Teaching modules slide from the front onto a rail under a quadcopter's nose. Design the catch that drops in front of the module's shoe and is freed by a fingertip.

Datum: underside of the rail plate, z up, y negative toward the nose. The plate is 2 mm thick. The shoe's front end stops at y = -99.2. The plate has a 7.2 mm square window centred on (4, -102.4), one of 9.2 x 5.6 mm on (16.5, -97), and two countersunk M2.5 holes at (0, -71) and (0, -64). The rail's hook ends at x = 10 and hangs 6 mm down. Above the plate there is room up to z = 9, and 19 mm of width between screw bosses, or 43 mm from y = -100 to -94.

With the nose pointing straight down, a 0.6 kg module pushes on the catch with 6 N. We build 120 a year.

A one-piece leaf spring needs no pivot or coil. It is printed in PETG on its back, so that it bends along its layers.

The leaf is 14 mm wide and 2.2 mm thick, with about 25 mm free ahead of the screws. Its barb hangs 2 mm below the plate. Lifting it clear strains the root by 3 x 2.2 x 2 / (2 x 25²) = 1.1 %, and takes about 10 N at 2 GPa.

The barb's front is ramped, so the shoe lifts it on the way in. Its back is upright and stands 0.2 mm off the shoe. The 6 N acts about 4 mm below the leaf and raises the barb by only some 0.3 mm.

A side bar carries the release key through the second window, 2.5 mm outside the hook and clear of the shoe. The key reaches 5.5 mm below the plate, and its lower edges are rounded for the finger.

The model, in OpenSCAD:

```openscad
// Rail latch. A leaf on the rail's back, in the rail's coordinates. Its barb and its key hang through the rail; a fingertip pushes the key up by 4 to free the shoe.

$fn = 96;
eps = 0.01;

FIT = 0.2;
M25_CLEAR = 2.9;
M25_SINK_D = 5.6;
NOSE_ROOM_BACK = -56;
RAIL_PLATE_T = 2;
RAIL_STOP_T = 3;
SHOE_L = 40;
LATCH_W = 14;
LATCH_T = 2.2;
LATCH_BARB = 2;
LATCH_RAMP = 6;
LATCH_Y = NOSE_ROOM_BACK - FIT - RAIL_STOP_T - SHOE_L - FIT;
LATCH_SCREWS = [[0, -71], [0, -64]];
// its release key hangs beside the left hook, clear of the shoe's way
LATCH_BARB_W = 6;
KEY_Y = -97;
KEY_W = 4.4;
KEY_FROM = 12.5;
KEY_TO = 20.5;
KEY_H = 5.5;
KEY_INNER_R = 2;
KEY_TIP_R = 1;

module leaf() {
    back = LATCH_Y - LATCH_RAMP;
    front = LATCH_SCREWS[1][1] + M25_SINK_D / 2 + 1;

    translate([0, 0, RAIL_PLATE_T])
        linear_extrude(LATCH_T)
            difference() {
                offset(r = -KEY_INNER_R) offset(delta = KEY_INNER_R)
                    union() {
                        translate([-LATCH_W / 2, back])
                            square([LATCH_W, front - back]);
                        translate([0, KEY_Y - KEY_W / 2])
                            square([KEY_TO, KEY_W]);
                    }
                for (p = LATCH_SCREWS)
                    translate(p) circle(d = M25_CLEAR);
            }
}

// side view of the key, with its lower corners rounded
module key_profile(w) {
    hull() {
        for (side = [-1, 1])
            translate([side * (w / 2 - KEY_TIP_R), KEY_TIP_R - KEY_H])
                circle(KEY_TIP_R);
        translate([-w / 2, 0])
            square([w, RAIL_PLATE_T + eps]);
    }
}

module key() {
    key_l = KEY_TO - KEY_FROM;

    translate([(KEY_FROM + KEY_TO) / 2, KEY_Y, 0])
        intersection() {
            rotate([90, 0, 0])
                linear_extrude(KEY_W + 2 * eps, center = true)
                    key_profile(key_l);
            rotate([90, 0, 90])
                linear_extrude(key_l + 2 * eps, center = true)
                    key_profile(KEY_W);
        }
}

// the barb, on the side that the key lifts most
module barb() {
    translate([LATCH_W / 2 - LATCH_BARB_W, 0, 0])
        rotate([90, 0, 90])
            linear_extrude(LATCH_BARB_W)
                polygon([
                    [LATCH_Y, RAIL_PLATE_T + eps],
                    [LATCH_Y - LATCH_RAMP, RAIL_PLATE_T + eps],
                    [LATCH_Y - LATCH_RAMP, 0],
                    [LATCH_Y - 1, -LATCH_BARB],
                    [LATCH_Y, -LATCH_BARB]
                ]);
}

union() {
    leaf();
    key();
    barb();
}
```
